Needed: the left hind leg of an orangutan toy. It does not move; it hangs from the hip and carries a wheel that runs free.

Datum is the wheel's axis in the plane where leg and hip meet, with x rearward, y up and z outward, in mm. The hip has three pegs, 2.5 thick and 5 long, at -10.6/21.5, -4.2/25.6 and 2/22.2. The wheel is 31 across; its outer side is at z -0.5 and its hub ends at z 4.2. It turns on a steel pin of 2.0 that comes in from the body's side and reaches z 8.7.

The floor is at y -15.5, and the toy's width allows z 15. A finger on the toy's back loads this wheel with 8 N, upward at z -3.2. A wrongly fitted wheel must come off again. Moulds open straight. 100,000 a year.

The leg needs little more than a shell that joins three pegs to one pin. I mould it in ABS as a pillow-shaped dish, open toward the hip, with walls of 1.3 mm. It is 10.2 mm deep, just enough to take the pin's end inside the skin. The rim ends 11.4 mm below the axis, about 4 mm off the floor.

The pin's boss is 4.8 mm across and starts at z 4.4, which leaves the wheel's hub 0.2 mm. At its root the 8 N has a lever of about 12 mm: 97 N mm, or some 8 MPa. A 1.5 mm hole behind the pin lets a wire push it out again.

The three peg sockets are 4.4 mm across, each with a web to the nearest wall so that it can't lean. They are hollow down to the skin, as solid plastic there would leave sink marks outside.

The model, in FreeCAD:

```python
"""Left leg."""

import math
import FreeCAD as App
import Part
from FreeCAD import Vector

WALL, RIB, DRAFT, LEAST_DRAFT = 1.3, 1.0, 1.0, 0.6
LEAD_IN, END_FLOAT = 0.3, 0.2
LIMB_PEG_D = 2.5
LIMB_SOCKET_D = 4.4
PLAY, CRUSH, CRUSH_ANGLE, CRUSH_RAMP = 0.1, 0.05, 60, 0.7
PIN_D = 2.0
PIN_PLAY = 0.02
ARM_FACE = 1.8
TORSO_HALF = 21.2
LIMB_OUT, LIMB_FULLNESS, LEG_STAND_OFF = 32.6, 2.6, 1.2
LEG_RIM = TORSO_HALF + LEG_STAND_OFF
LEG = ((-4.3, 30.8), (-10.1, 29.4), (-14.4, 25.2), (-16, 19), (-14.5, 11.1), (-12.3, 3.8), (-11.1, -2), (-9.2, -6.5), (-5.4, -9.9),
       (-0.2, -11.4), (4.1, -10.8), (7.7, -8.5), (10.3, -4), (10.9, 3.1), (10.2, 12.5), (8.4, 20.5), (5.2, 26), (0.7, 29.6))
LEG_DISH = (LEG, ((-0.2, -0.5), (-1.6, 9.5), (-4.4, 19.5)), 0.6, LIMB_OUT - LEG_RIM)
LEG_SOCKETS = [(-10.6, 21.5), (-4.2, 25.6), (2, 22.2)]
LEG_WEBS = list(zip(LEG_SOCKETS, (155, 90, 30)))
LIMB_BOSS_D, PIN_VENT = 4.8, 1.5
ARM_GEAR_LEVEL = TORSO_HALF + 2 * END_FLOAT
SHOE_WIDTH = 5.4
HAND_OUT = 16.2
HIND_OUT = 19.2
SPIGOT_ROOT = ARM_GEAR_LEVEL - HAND_OUT
SPIGOT_TIP = SPIGOT_ROOT + ARM_FACE + END_FLOAT
WHEEL_PIN_LENGTH = 15
WHEEL_PIN_HEAD = -SHOE_WIDTH / 2 - 2 * END_FLOAT

Z = Vector(0, 0, 1)


def slope(angle):
    return math.tan(math.radians(angle))


def turned(*profile):
    """A solid about Z from (radius, z) points that run from one end to the other."""
    points = [(0, profile[0][1]), *profile, (0, profile[-1][1]), (0, profile[0][1])]
    face = Part.Face(Part.makePolygon([Vector(r, 0, z) for r, z in points]))
    return face.revolve(Vector(), Z, 360)


def post(d, tip, root):
    """A round boss, d across at its tip, with draft."""
    return turned((d / 2, tip), (d / 2 + (root - tip) * slope(DRAFT), root))


def ribbed(hole, across, mouth, floor):
    """A hole with three V-shaped crush ribs along it, each with a ramp at the mouth."""
    foot = 0.6
    side = foot * slope(CRUSH_ANGLE / 2)
    corners = [(0, 0), (foot, -side), (foot, side), (0, 0)]
    rib = Part.Face(Part.makePolygon([Vector(x, y, mouth) for x, y in corners])).extrude(Vector(0, 0, floor - mouth))
    corners = [(-1, -1), ((CRUSH_RAMP + 1) * slope(30), -1), (-1, CRUSH_RAMP + 1 / slope(30)), (-1, -1)]
    ramp = Part.Face(Part.makePolygon([Vector(x, -1, mouth + z) for x, z in corners])).extrude(Vector(0, 2, 0))
    rib = rib.cut(ramp).translated(Vector(across / 2 - CRUSH, 0, 0))
    return hole.cut([rib.rotated(Vector(), Z, 90 + 120 * k) for k in range(3)])


def socket(mouth, floor, d):
    """A round seat with draft, whose three straight ribs grip a peg of that size."""
    radius, throat = d / 2 + PLAY, mouth + LEAD_IN
    hole = turned((radius + LEAD_IN * slope(30), mouth), (radius, throat), (radius - (floor - throat) * slope(DRAFT), floor))
    return ribbed(hole, d, mouth, floor)


def pin_socket(mouth, floor, d):
    """A close seat whose wall carries a smooth pin's load. Three straight ribs hold the pin in, from the mouth on."""
    throat = d / 2 + PIN_PLAY + (floor - mouth - LEAD_IN) * slope(LEAST_DRAFT)
    hole = turned((throat + LEAD_IN * slope(30), mouth), (throat, mouth + LEAD_IN), (d / 2 + PIN_PLAY, floor))
    return ribbed(hole, d, mouth, floor)


def drawn_in(outline, inset):
    """The points of a limb's rim, moved that far inward."""
    points = [Vector(x, y, 0) for x, y in outline]
    rim = Part.BSplineCurve()
    rim.interpolate(Points=points, PeriodicFlag=True)
    edge = rim.toShape()
    moved = []
    for p in points:
        tangent = edge.tangentAt(rim.parameter(p))
        moved.append(p + Vector(-tangent.y, tangent.x, 0) * inset)
    return moved


def dish(outline, ridge, ends, depth, inset=0):
    """A limb's pillow-shaped body, or what lies that far inside its skin: the rim shrinks toward a curved ridge as it rises."""
    points = drawn_in(outline, inset)
    arc = Part.Arc(*[Vector(x, y, 0) for x, y in ridge]).toShape()
    center, radius = arc.Curve.Center, arc.Curve.Radius
    steps = [0.0]
    for a, b in zip(outline, outline[1:] + outline[:1]):
        steps.append(steps[-1] + math.dist(a, b))
    middle = (arc.valueAt((arc.FirstParameter + arc.LastParameter) / 2) - center).normalize()
    sections = []
    for rise in (0, 0.17, 0.34, 0.5, 0.65, 0.78, 0.88, 0.945, 0.98, 0.997):
        size = (1 - rise ** LIMB_FULLNESS) ** (1 / LIMB_FULLNESS) - 1.5 * rise * (1 - rise) * slope(DRAFT)
        ring = []
        for point in points:
            spoke = point - center
            along = math.degrees(math.atan2(middle.cross(spoke).z, middle.dot(spoke))) * (1 - ends * (1 - size))
            out = App.Rotation(Z, along).multVec(middle)
            ring.append(center + out * (radius + size * (spoke.Length - radius)) + Vector(0, 0, rise * (depth - inset)))
        curve = Part.BSplineCurve()
        curve.interpolate(Points=ring, PeriodicFlag=True, Parameters=steps)
        sections.append(Part.Wire([curve.toShape()]))
    return Part.makeLoft(sections, True, False, False, 8)


def web(at, angle, depth):
    """A socket's web, which widens with draft as it rises."""
    sections = []
    for rise in (0, depth):
        grow = rise * slope(LEAST_DRAFT)
        x1, x2, y = -grow, 3 * LIMB_SOCKET_D + grow, (RIB - 0.1) / 2 + grow
        corners = [(x1, -y), (x2, -y), (x2, y), (x1, y), (x1, -y)]
        sections.append(Part.makePolygon([Vector(cx, cy, 2 * LEAD_IN + rise) for cx, cy in corners]))
    return Part.makeLoft(sections, True, True).rotated(Vector(), Z, angle).translated(Vector(*at, 0))


def limb(shape, sockets, webs, bosses):
    """A dish with webbed sockets for the torso's pegs, and a boss for each pin: (place, the pin's size, the boss's tip, the pin's end), the last two counted outward from the toy's middle plane."""
    depth = shape[-1]
    rim = LIMB_OUT - depth
    inside = dish(*shape, WALL)

    room = inside.cut([post(LIMB_SOCKET_D, -1, depth).translated(Vector(*at, 0)) for at in sockets])
    room = room.cut([web(at, angle, depth) for at, angle in webs])
    for at, _, tip, _ in bosses:
        room = room.cut(post(LIMB_BOSS_D, tip - rim, depth).translated(Vector(*at, 0)))

    # cored down to the wall, so that the skin doesn't sink
    holes = [socket(0, depth, LIMB_PEG_D).translated(Vector(*at, 0)).common(inside) for at in sockets]

    part = dish(*shape).cut([room, *holes])
    for at, d, tip, end in bosses:
        part = part.cut(pin_socket(tip - rim, end - rim, d).translated(Vector(*at, 0)))
        part = part.cut(post(PIN_VENT, end - rim, depth + 1).translated(Vector(*at, 0)))  # a pin is pushed out again through this hole
    return part


def make_left_leg():
    return limb(LEG_DISH, LEG_SOCKETS, LEG_WEBS, [((0, 0), PIN_D, HIND_OUT + SPIGOT_TIP + END_FLOAT, HIND_OUT + WHEEL_PIN_HEAD + WHEEL_PIN_LENGTH)])


result = make_left_leg()
Part.show(result)
```
